This is the pressure barrel of a robot's counterbalance. It hangs in a yoke that swings on trunnions. Distances run along the barrel from the trunnion axis, positive towards the rod's outlet.

- A 50 mm piston, 40 mm long, slides inside. Its front face moves from -100 to +136, and to +146 in an overrun.
- The head has an M64 x 2 thread from +160 to +186. It seals with a face O-ring against the barrel's end at +190.
- The yoke has a 64.2 mm bore from -30 to +30, with 1 mm chamfers. The oil pushes the barrel towards positive with 25.5 kN, and the yoke must hold it.
- Two accumulators leave a room 82 mm across round the barrel.
- Oil at 220 bar in front of the piston, air behind it.
- 300 needed each year.

The bore and the head's thread leave a wall of 7 mm: 50 inside, 64 outside. At 220 bar the hoop stress at the bore is 22 x (32² + 25²) / (32² - 25²) = 91 MPa. At the 61 mm end beyond the thread it rises to 112, and to 139 where the mouth widens to 52. All are low for 42CrMo4, which also gives a hard-wearing bore.

A collar 74 mm across bears on the yoke's lower face at -30. It takes the 25.5 kN on 859 mm², or 30 MPa, and clears the accumulators by 4 mm. The barrel can thus slide through the yoke, and needs no weld or pin there.

The barrel runs from -150 to +190, so the piston's back end stays inside at -140. It is turned from thick-walled tube and ground in the bore from both ends. Both mouths have a lead-in for the piston's seal.

The model, in CadQuery:

```python
"""Cylinder."""

import cadquery as cq

CYLINDER_BORE = 50
YOKE_HALF = 30
# half section (radius, z)
CYLINDER = [
    (26.5, -150), (31, -150), (32, -149), (32, -40), (37, -38), (37, -YOKE_HALF), (32, -YOKE_HALF), (32, 182), (30.5, 183.5), (30.5, 190),
    (26, 190), (CYLINDER_BORE / 2, 187), (CYLINDER_BORE / 2, -146),
]  # fmt: skip

result = cq.Workplane("XZ").polyline(CYLINDER).close().revolve(360, (0, 0, 0), (0, 1, 0))
```
